This housing joins gearbox and track in the left drive of a window robot. Millimetres from the drive axle: x forward, y up, z outward from the motor cover's joint.

- Motor: 27.7 across, along x at y 14.75, z 0, face at x −20, with a 1 mm plate 30.4 wide on it. Worm bearing, 7 by 3, at x 8.5.
- Worm wheel: 23.5 across, to z 3. Partition: 27.4 across, z 5.8 to 7.
- Planetary, module 0.5: sun of 15 teeth, three planets of 18, z 7.3 to 12.5. The carrier leaves through a 10 mm journal at z 15 to 17 and gives 0.9 N m at most.
- Track: 18 wide, middle at z 28, outside radius 18 round axles at x 0 and −80.3, inner teeth 1.2 high. The outer shell meets you at z 28.
- Idler axle: a 3 mm pin at x −80.3, y 0, from z 12 to 40. You hold its inner end.
- Chassis bosses: y 4, z 21, x 26 and −106.

The glass pushes the track up with 34 N. Greased inside, wet outside. 50,000 a year.

Every gear position passes through this piece, so I mould it whole in acetal, which also runs well as a gear.

The planets need an internal ring of 15 + 2 × 18 = 51 teeth. I mould it into the housing, concentric with the axle, which saves a part and its fit. At 0.9 N m each tooth carries 0.9 / (3 × 8.25 mm) / 2 = 18 N.

Gear chamber, motor cradle and bearing seat open toward the motor cover; the track's tunnel opens toward the outer shell. So nearly everything leaves the mould along z. Only the holes in the two lugs need side pins. A 2 mm wall between the halves carries the journal.

The tunnel clears the track by 1.0 mm at most, less than its 1.2 mm teeth, so it can't jump. A shoe backs the lower run 0.2 to 0.3 mm behind the teeth, where the glass pushes. Grooves hold the motor plate's ears and take the motor's torque.

CAD program (CadQuery, mm):

```python
"""Left inner shell. x and y are the brief's. It is built with z outward and the motor cover's joint at z = 67,
then mirrored: in the result the joint lies at z = -67, and outward is -z."""

import math
import cadquery as cq

WALL = 2
DRAFT = 1
FINE_DRAFT = 0.6
PILOT = 2.3
CLEAR = 3.2
BOSS = 6
SMALL_PILOT = 1.75
SMALL_BOSS = 4.6
PLAY = 0.2  # running clearance between mouldings
SIDES = (1, -1)
TRACK_Z = 95
WHEELBASE = 80
TAKE_UP = 0.3  # the idler stands so much further off than the track is long, which tensions it
MODULE, BACKLASH = 0.5, 0.1
WHEEL_TEETH, SUN_TEETH, PLANET_TEETH = 45, 15, 18
RING_TEETH = SUN_TEETH + 2 * PLANET_TEETH
PLANET_ANGLES = (90, 210, 330)
WORM_D = 7
WORM_SHANK = 7
WORM_X = (-17.5, 13.2)
BEARING_D, BEARING_W, BEARING_X, BEARING_SHOULDERS = 7, 3, 8.5, (4.2, 5.8)  # ball bearing 683, which takes the worm's thrust both ways
NOSE_END = 15.4
WORM_Y, WORM_Z = (MODULE * WHEEL_TEETH + WORM_D) / 2, 67  # the motor cover parts from its shell here
RING_Z = 74
CARRIER_JOURNAL = 10
AXLE_D = 3
AXLE_END = 107
IDLER_AXLE = 28
INNER_Z = 82
TUNNEL_R, SHELL_WALL, SHELL_FOOT = 18.9, 1.9, -14.2  # too close round the track for a tooth to jump
GEARBOX_R, CHAMBER_R, TROUGH_W, TROUGH_END = 15.8, 13.9, 10, 7
SHELL_SCREWS = [(-28, 0), (-52, 0)]
LID_SCREWS = [(-26.5, WORM_Y + 18.2), (-26.5, WORM_Y - 18.2), (12.4, WORM_Y + 8.6)]
LUG_X, LUG_Y, LUG_T, LUG_INSET = 66, 4, 2.5, 6
MOTOR_D = 27.7
MOTOR_X, CRADLE_L, CRADLE_FRONT = -20, 13, 5.4  # the motor's face, and how far its cradle reaches behind and before it
MOTOR_PLATE, MOTOR_PLATE_T, MOTOR_PLATE_EARS = (14, 23), 1, 30.4
DRIVE_Y = WHEELBASE / 2
ORIGIN = [(0, 0)]


def slope(angle):
    return math.tan(math.radians(angle))


def polar(r, angle):
    return r * math.cos(math.radians(angle)), r * math.sin(math.radians(angle))


def cones(points, d, z0, z1, draft=0):
    """Round solids at the points: d across at z0, narrowing toward z1 by the draft."""
    length, r, way = abs(z1 - z0), d / 2, cq.Vector(0, 0, math.copysign(1, z1 - z0))
    solids = []
    for x, y in points:
        base = cq.Vector(x, y, z0)
        if draft:
            solids.append(cq.Solid.makeCone(r, r - length * slope(draft), length, base, way))
        else:
            solids.append(cq.Solid.makeCylinder(r, length, base, way))
    return cq.Workplane(obj=cq.Compound.makeCompound(solids))


def pilots(points, d, z0, z1):
    """Deep holes for tapping screws: drafted, and d across where the thread bites."""
    return cones(points, d + 0.1, z0, z1, DRAFT)


def block(span, z0, z1, draft=0):
    """A rectangle (x0, x1, y0, y1) raised or sunk from z0 to z1, narrowing by the draft."""
    x0, x1, y0, y1 = span
    plane = cq.Plane(((x0 + x1) / 2, (y0 + y1) / 2, z0), (1, 0, 0), (0, 0, z1 - z0))
    return cq.Workplane(plane).rect(abs(x1 - x0), abs(y1 - y0)).extrude(abs(z1 - z0), taper=draft)


def bar(d, start, end):
    way = cq.Vector(*end) - cq.Vector(*start)
    return cq.Workplane(obj=cq.Solid.makeCylinder(d / 2, way.Length, cq.Vector(*start), way))


def gear_outline(z, teeth, addendum=1, dedendum=1.25, thinner=BACKLASH / 2, turn=0):
    """Involute teeth of 20 degrees, with one at the angle turn."""
    pitch = MODULE * teeth / 2
    base, tip, root = pitch * math.cos(math.radians(20)), pitch + addendum * MODULE, pitch - dedendum * MODULE
    middle = (root + tip) / 2

    def flank(r, way, angle):
        roll, at_pitch = math.acos(base / r), math.radians(20)
        half = (math.pi * MODULE / 2 - thinner) / (2 * pitch) + math.tan(at_pitch) - at_pitch - math.tan(roll) + roll
        return polar(r, angle + way * math.degrees(half))

    outline = cq.Workplane("XY", origin=(0, 0, z))
    for k in range(teeth):
        angle = turn + k * 360 / teeth
        start = flank(root, -1, angle)
        outline = outline.lineTo(*start) if k else outline.moveTo(*start)
        outline = (
            outline.threePointArc(flank(middle, -1, angle), flank(tip, -1, angle))
            .lineTo(*flank(tip, 1, angle))
            .threePointArc(flank(middle, 1, angle), flank(root, 1, angle))
        )
    return outline.close()


def tunnel(r, z0, z1):
    """A slot round both wheels, r about their axes at z0, narrowing toward z1."""
    end_r = r - abs(z1 - z0) * slope(FINE_DRAFT)
    middle = cq.Workplane("YZ").polyline([(-r, z0), (r, z0), (end_r, z1), (-end_r, z1)]).close().extrude(-WHEELBASE)
    drive_end = (
        cq.Workplane("YZ")
        .polyline([(0, z0), (-r, z0), (-end_r, z1), (0, z1)]).close()
        .revolve(180, (0, 0), (0, 1))
    )
    idler_end = (
        cq.Workplane("YZ", origin=(-WHEELBASE, 0, 0))
        .polyline([(0, z0), (r, z0), (end_r, z1), (0, z1)]).close()
        .revolve(180, (0, 0), (0, 1))
    )
    return middle.union(drive_end).union(idler_end)


def half_tunnel(face):
    """Half of the tunnel round a track, from its outer face to the track's middle, with a lug at each end."""
    outside, floor = TUNNEL_R + SHELL_WALL, face + WALL
    shell = (
        tunnel(outside, face, TRACK_Z)
        .intersect(block((-2 * WHEELBASE, WHEELBASE, SHELL_FOOT, 2 * outside), face, TRACK_Z, FINE_DRAFT))
        .cut(tunnel(TUNNEL_R + 0.1, TRACK_Z, floor))
        .union(block((-WHEELBASE + 19, -19, SHELL_FOOT + 0.1, SHELL_FOOT + 1.9), floor, TRACK_Z - 0.5, FINE_DRAFT))  # shoe behind the track's lower run
    )
    lean, reach = LUG_INSET * slope(FINE_DRAFT), LUG_X + BOSS / 2 + 0.6
    for s in SIDES:
        span = (s * (DRIVE_Y + TUNNEL_R) - DRIVE_Y, s * reach - DRIVE_Y, LUG_Y - lean, LUG_Y + LUG_T + lean)
        x, z = s * LUG_X - DRIVE_Y, face + LUG_INSET
        shell = shell.union(block(span, face, face + LUG_INSET + 4, FINE_DRAFT))
        shell = shell.cut(bar(CLEAR, (x, LUG_Y - 1, z), (x, LUG_Y + LUG_T + 1, z)))
    return shell


def ear_webs():
    (x0, y0), (x1, y1), (x2, y2) = LID_SCREWS
    return [(x0 - 1.5, x0 + 1.5, y0 - 3.6, y0 - 1.3), (x1 - 1.5, x1 + 1.5, y1 + 1.3, y1 + 3.6), (x2 - 1.5, x2 + 1.5, y2 - 3.6, y2 - 1.3)]


def housing(z0, z1, draft=0):
    """Gearbox, motor cradle, collar round the motor plate, and the lid's screw bosses with their webs."""
    half, ears = MOTOR_D / 2 + SHELL_WALL, MOTOR_PLATE_EARS / 2
    spans = [
        (MOTOR_X, end, WORM_Y - width / 2 - SHELL_WALL, WORM_Y + width / 2 + SHELL_WALL)
        for end, width in ((TROUGH_END + SHELL_WALL, TROUGH_W), (NOSE_END, BEARING_D))
    ]
    spans.append((MOTOR_X - CRADLE_L, MOTOR_X + CRADLE_FRONT, WORM_Y - half, WORM_Y + half))
    spans.append((MOTOR_X - 2, MOTOR_X + MOTOR_PLATE_T + 2, WORM_Y - ears - WALL, WORM_Y + ears + WALL))
    body = cones(ORIGIN, 2 * GEARBOX_R, z0, z1, draft)
    for span in spans + ear_webs():
        body = body.union(block(span, z0, z1, draft))
    return body.union(cones(LID_SCREWS, SMALL_BOSS + 0.2, z0, z1, draft))


def along_worm(d, x0, x1):
    return bar(d, (x0, WORM_Y, WORM_Z), (x1, WORM_Y, WORM_Z))


def split_seats():
    """Seats that shell and cover share: the motor's can, the worm's shank, and its bearing between two shoulders."""
    return [along_worm(MOTOR_D, MOTOR_X - CRADLE_L - 1, MOTOR_X - CRADLE_L + 3), along_worm(WORM_SHANK + 1, MOTOR_X, MOTOR_X + CRADLE_FRONT + 0.8),
            along_worm(BEARING_SHOULDERS[1], TROUGH_END - 1, WORM_X[1] + 0.5), along_worm(BEARING_D, BEARING_X, BEARING_X + BEARING_W + 0.05)]


def make_inner_shell():
    idler, floor, ears = [(-WHEELBASE - TAKE_UP, 0)], INNER_Z + WALL, MOTOR_PLATE_EARS / 2
    trough = (MOTOR_X + CRADLE_FRONT, TROUGH_END, WORM_Y - TROUGH_W / 2, WORM_Y + TROUGH_W / 2)
    grease_room = block(trough, WORM_Z, INNER_Z, DRAFT).cut(
        cones(ORIGIN, 2 * (GEARBOX_R - 0.4), WORM_Z, INNER_Z, -DRAFT)
    )
    under_bearing = block(
        (BEARING_X + 0.2, NOSE_END - SHELL_WALL, WORM_Y - 2.2, WORM_Y + 2.2), WORM_Z, INNER_Z, FINE_DRAFT
    ).cut(cones(ORIGIN, 2 * (GEARBOX_R - 0.2), WORM_Z, INNER_Z, -FINE_DRAFT))

    shell = (
        half_tunnel(INNER_Z)
        .union(housing(INNER_Z, floor))
        .union(housing(INNER_Z, WORM_Z, FINE_DRAFT))
        .cut(pilots(LID_SCREWS, SMALL_PILOT, WORM_Z, WORM_Z + 7))
    )

    # gear chamber with the ring gear, and the worm's trough
    ring = gear_outline(RING_Z, RING_TEETH, 1.25, 0.85, -BACKLASH / 2, PLANET_ANGLES[0] + 180 / RING_TEETH)
    shell = (
        shell.cut(cones(ORIGIN, 2 * CHAMBER_R, WORM_Z, RING_Z, DRAFT))
        .cut(ring.extrude(INNER_Z - RING_Z))
        .cut(cones(ORIGIN, CARRIER_JOURNAL + PLAY, INNER_Z, floor))
        .cut(block(trough, WORM_Z, WORM_Z + TROUGH_W / 2, FINE_DRAFT))
        .cut(grease_room)
        .cut(under_bearing)
    )

    # motor cradle, with grooves for the ears of the motor plate
    can = (MOTOR_X - CRADLE_L + 2, MOTOR_X + CRADLE_FRONT - SHELL_WALL, WORM_Y - MOTOR_D / 2, WORM_Y + MOTOR_D / 2)
    groove = (MOTOR_X - PLAY, MOTOR_X + MOTOR_PLATE_T + PLAY, WORM_Y - ears - PLAY, WORM_Y + ears + PLAY)
    shell = shell.cut(block(can, WORM_Z, INNER_Z, FINE_DRAFT))
    for seat in split_seats():
        shell = shell.cut(seat)
    shell = shell.cut(block(groove, WORM_Z, WORM_Z + MOTOR_PLATE[0] / 2 + 0.1, FINE_DRAFT))

    # idler's axle seat, and bosses for the outer shell
    return (
        shell.union(cones(idler, BOSS + 0.4, INNER_Z, AXLE_END - IDLER_AXLE - 1.2, DRAFT))
        .cut(cones(idler, AXLE_D, floor, AXLE_END - IDLER_AXLE))
        .union(cones(SHELL_SCREWS, BOSS + 0.4, floor, TRACK_Z, FINE_DRAFT))
        .cut(pilots(SHELL_SCREWS, PILOT, TRACK_Z, floor))
    )


piece = make_inner_shell()

result = piece.mirror("XY")
```
